The rear of a driverless forklift houses its drive, pump and electronics behind one removable cover. X is measured from the centre plane, y forward from the cover's own rear face, z from the floor. The bumper below the cover reaches back to y = -114.

- Body sides at x = ±525 begin at y = 150. Posts there take M6 screws from the side at y 135, z 480, 880 and 1,280.
- The skirt below follows a flat at y = 0 to x = ±300, then slopes to y = 70 at the sides. Its top edge rises from z 387 within x = ±50 to 415 beyond x = ±170.
- A console about 545 mm wide passes through the cover, with its lower edge near z 1,135. A top cover's rim stands just inside, from z 1,341 up.
- Cooling air enters low down: at least 70 cm².
- One mechanic lifts it off; 20 kg at most.
- Dry indoor use. Volume: 120 a year, without a press tool.

All bends run upright, so the cover can be laser cut flat and folded on ordinary tools. Its 60 mm corner radii follow the skirt. I choose 2 mm DC01: it forms easily, and the finished sheet weighs about 16 kg.

The lower edge repeats the skirt's shallow V with a 3 mm gap. At the top a 556 mm wide notch starts at z = 1,126 and leaves a narrow gap beside and below the console.

Six 6.6 mm holes in the sides meet the posts. These screws stay out of the rear face, and the cover pulls straight back once they are out. It is lifted by two bow handles, 306 mm apart. Slots of 76 × 16 mm in the sheet would be too small: four fingers of a broad hand need about 100 × 25 mm, and each hand would carry 8 kg on a 2 mm edge. Each handle lies level, with 120 mm between its two M6 screws and 40 mm of room behind the grip. The screws go in from inside after painting, with large washers, through 6.6 mm holes. A handle of 12 mm bar leaves 108 mm for the fingers and reaches back to y = -52, well short of the bumper. In steel the pair adds about 0.4 kg, so the mechanic still lifts about 16 kg.

Twelve slots of 88 × 8 mm near the bottom give about 84 cm² for air. Painting follows forming.

The part in CadQuery (millimetres):

```python
"""Rear cover."""

import math
import cadquery as cq

HALF = 525
REAR = [(300, 0), (HALF, 70), (HALF, 149)]  # right half of the plan of cover and skirt
BEND = 60
SKIRT_TOP, SKIRT_DIP = 415, [(50, 387), (170, 415)]
SIDE_Y = 150
COVER_POST_Y, COVER_SCREW_Z = 135, (480, 880, 1280)
COVER_T, COVER_TOP, NOTCH = 2, 1355, (278, 1126)
HANDLE_SCREWS = [(x, 1061) for x in (-213, -93, 93, 213)]  # two bow handles, each with 120 between its screws
VENTS = [(x, z) for x in (-102, 0, 102) for z in (446, 468, 490, 512)]
CLEAR = {3: 3.4, 4: 4.5, 5: 5.5, 6: 6.6, 8: 9, 10: 11, 12: 13.5, 14: 15.5, 16: 17.5, 20: 22}


def mirrored(half):
    """The right half of an outline, and its mirror image."""
    return [*half, *((-x, y) for x, y in reversed(half))]


def tray(half_plan, radius):
    """A solid block over the plan, with its four bends rounded."""
    bottom = SKIRT_DIP[0][1]
    return (
        cq.Workplane("XY", origin=(0, 0, bottom))
        .polyline(mirrored(half_plan))
        .close()
        .extrude(COVER_TOP - bottom)
        .edges("|Z and (not >Y)")
        .fillet(radius)
    )


# bent sheet: the inner plan runs parallel to the outer one, one thickness inside
slope = math.atan2(70, HALF - 300)
inside = [
    (300 - COVER_T * math.tan(slope / 2), COVER_T),
    (HALF - COVER_T, 70 + COVER_T * math.tan((math.pi / 2 - slope) / 2)),
    (HALF - COVER_T, SIDE_Y),
]
cover = tray(REAR, BEND).cut(tray(inside, BEND - COVER_T))

# dipped lower edge, above the skirt
dip = (
    cq.Workplane("XZ")
    .polyline(mirrored([*((x, z + 3) for x, z in SKIRT_DIP), (HALF + 1, SKIRT_TOP + 3), (HALF + 1, 0)]))
    .close()
    .extrude(SIDE_Y, both=True)
)

# notch in the upper edge
half, low = NOTCH
notch = (
    cq.Workplane("XZ")
    .polyline(mirrored([(half, low), (half, 1332), (310, 1334), (470, COVER_TOP), (470, COVER_TOP + 5)]))
    .close()
    .extrude(SIDE_Y, both=True)
    .edges("|Y")
    .filter(lambda e: abs(e.Center().x) < 300)
    .fillet(8)
)
cover = cover.cut(dip).cut(notch)

# vents
vent = cq.Sketch().rect(88, 8).vertices().fillet(3)
cover = cover.cut(cq.Workplane("XZ").pushPoints(VENTS).placeSketch(vent).extrude(-COVER_T))

# screw holes for the handles and the posts
handle_holes = cq.Workplane("XZ").pushPoints(HANDLE_SCREWS).circle(CLEAR[6] / 2).extrude(-COVER_T)
post_holes = (
    cq.Workplane("YZ")
    .pushPoints([(COVER_POST_Y, z) for z in COVER_SCREW_Z])
    .circle(CLEAR[6] / 2)
    .extrude(HALF, both=True)
)

result = cover.cut(handle_holes).cut(post_holes)
```
